- Long side of the frame round a cleanroom filter panel, 1170 x 570 x 69 mm outside, with an 18 mm rim on both faces.
- Datum: the rail's outer side face.
- It meets the short rails at 45°. Corner keys join them: angles 2 mm thick and 65.6 mm wide, with 40 mm legs, lying against the inside of the rail's back.
- During assembly the rail lies on its back and is filled with liquid resin to 8 mm above the datum. The filter pack, 50 mm thick, stands in it from 4 mm up. A mesh 0.6 mm thick lies inside each rim, from 6 mm up.
- A 10 mm wide gasket is glued along the outer edge of each rim, its crown 5 mm from the datum.
- Fan box and filter press on the frame with about 304 N, or 0.09 N/mm all round.
- No holes allowed. Its lower rim faces the cleanroom and must not shed particles.
- 3,000 a year.

The section is the same all along, so the rail is an extrusion in 6063-T6, sawn at 45° to 1170 mm over the points. It stays bare, so there is no coat to flake into the room.

A channel 69 mm high with 18 mm rims serves as frame, gasket seat and pouring trough in one. It has no holes through which resin or air could leak.

The walls are 1.5 mm throughout, which lets the metal flow evenly through the die. Load hardly matters: 0.09 N/mm acts 3.5 mm from the back wall and bends the rim with 0.32 Nmm per mm, under 1 MPa.

Inside each rim stands a rib 3 mm high. With the back it forms a slot of 2.4 mm for the 2 mm corner key, so the key is held without screws. The ribs end 5.4 mm from the outer face. The mesh starts at 6 mm and so lies flat on the rim, and the resin closes 2.6 mm over the ribs and locks round them.

The part in CadQuery (millimetres):

```python
"""Long rail."""

import cadquery as cq

FILTER_L = 1170
FILTER_H = 69
RAIL_WALL, RAIL_RIM, RAIL_RIB = 1.5, 18, 3
KEY_T = 2
KEY_PLAY = 0.4


def rail_outline():
    """The frame's extrusion: a channel with two ribs that hold the corner keys"""
    w, rib = RAIL_WALL, RAIL_WALL + KEY_T + KEY_PLAY
    half = [(0, 0), (RAIL_RIM, 0), (RAIL_RIM, w), (rib + w, w), (rib + w, w + RAIL_RIB), (rib, w + RAIL_RIB), (rib, w), (w, w)]
    return half + [(y, FILTER_H - z) for y, z in reversed(half)]


length = FILTER_L

mitre = (
    cq.Workplane("XY")
    .polyline([
        (-length / 2, 0),
        (length / 2, 0),
        (length / 2 - RAIL_RIM, RAIL_RIM),
        (-length / 2 + RAIL_RIM, RAIL_RIM),
    ])
    .close()
    .extrude(FILTER_H)
)

rail = (
    cq.Workplane("YZ")
    .polyline(rail_outline())
    .close()
    .extrude(length / 2, both=True)
    .intersect(mitre)
)

result = rail
```
